Each breaker has two trip settings, and the same part must serve both. It turns in the case and shifts a bar behind it. Measure from its axis and from its seat on the case.
- The case has an 8.4 mm bore, 10.9 mm long. At its mouth a recess, 10.4 mm across and 1.9 mm deep, holds an 8 × 1.5 mm O-ring that gives friction.
- A stop block stands on the seat: 20° wide, 5.8 to 7.2 mm from the axis.
- The front cover's back is 2.1 mm ahead of the seat and its face 4.6 mm; its hole is 8.3 mm. A window closes over that face.
- In 130° of turn the bar must move 3.6 mm, square to the line from axis to stop. Its slot is 3.7 mm wide or more, 14.4 to 18.9 mm behind the seat.
- The bar pushes back with up to an estimated 19 N.
- Set by screwdriver, readable from the front, fitted from the front.
- 120,000 a year.

An eccentric pin turns 130° of rotation into the bar's 3.6 mm. With mid-travel pointing at the stop, the stroke is 2 × e × sin 65°, so e is 2 mm. The 3.5 mm pin then stays inside the 8 mm shaft's outline, and the dial drops in through its bore from the front. A tapered end leads the pin into the slot.

A 14.4 mm flange, 1.8 mm thick, is trapped between the seat and the front cover. It has a 150° gap: 130° of travel plus the 20° stop block. The shaft squeezes the O-ring from 1.5 to 1.2 mm, which gives the friction.

I mould it in glass-filled nylon, because the pin is loaded all its life. With 19 N acting 6.5 mm from its root, it sees 19 × 6.5 / 4.2 = 29 MPa. A hole from behind, beside the pin, thins the shaft so that it sinks less.

The screwdriver slot lies in line with the pin, so it also serves as the pointer. The top ends 0.1 mm below the cover's face.

The part in OpenSCAD (millimetres):

```openscad
// Dial. The crank lies along +x, in line with the slot.

$fn = 96;

DEPTH = 103.5;
DRAFT = 0.6;
PLAY = 0.2;
CASE = 86.5;
WINDOW_T = 1.5;
DIAL_D = 8;
DIAL_SWEEP = 130;
ECCENTRIC = 2;
CRANK_D = 3.5;
DIAL_SEAT = 97.4;
DIAL_FLANGE = 1.8;
eps = 0.01;

top = DEPTH - WINDOW_T - 0.1 - DIAL_SEAT;
bottom = CASE - DIAL_SEAT;
slot = [6.4, 1.2];
slot_depth = 1.5;

// The point that lies so far from the origin, at an angle.
function step(length, angle) = length * [cos(angle), sin(angle)];

// A round peg that narrows from one depth to the other; its wide end runs on by eps.
module peg(diameter, start, end, draft = DRAFT) {
    length = abs(end - start);
    translate([0, 0, start])
        rotate([end > start ? 0 : 180, 0, 0])
            translate([0, 0, -eps])
                cylinder(h = length + eps,
                         r1 = diameter / 2 + eps * tan(draft),
                         r2 = diameter / 2 - length * tan(draft));
}

module sector(inside, outside, start, end) {
    intersection() {
        difference() {
            circle(outside);
            circle(inside);
        }
        polygon([[0, 0], for (angle = [start, (start + end) / 2, end]) step(2 * outside, angle)]);
    }
}

module flange() {
    half = DIAL_SWEEP / 2 + 10;
    linear_extrude(DIAL_FLANGE)
        difference() {
            circle(d = 14.4);
            sector(5.6, 8, -half, half);  // its ends meet the stop
        }
}

// Widest at the flange, drafted both ways.
module body() {
    rotate_extrude()
        polygon([
            [0, bottom],
            [DIAL_D / 2 + bottom * tan(DRAFT), bottom],
            [DIAL_D / 2, 0],
            [DIAL_D / 2 - top * tan(DRAFT), top],
            [0, top]
        ]);
}

module crank() {
    translate([ECCENTRIC, 0, 0]) {
        peg(CRANK_D, bottom, 80 - DIAL_SEAT);
        peg(CRANK_D - PLAY, 80 - DIAL_SEAT, 79 - DIAL_SEAT, draft = 45);  // its lead-in
    }
}

// Narrows towards its floor.
module slot_cutter() {
    inset = 2 * slot_depth * tan(DRAFT);
    floor_size = [slot.x - inset, slot.y - inset];
    mouth_size = [slot.x + 2 * eps * tan(DRAFT), slot.y + 2 * eps * tan(DRAFT)];
    translate([0, 0, top - slot_depth])
        linear_extrude(height = slot_depth + eps,
                       scale = [mouth_size.x / floor_size.x, mouth_size.y / floor_size.y])
            square(floor_size, center = true);
}

difference() {
    union() {
        flange();
        body();
        crank();
    }
    translate([-1.3, 0, 0])
        peg(2.8, bottom, 1.5);
    slot_cutter();
}
```
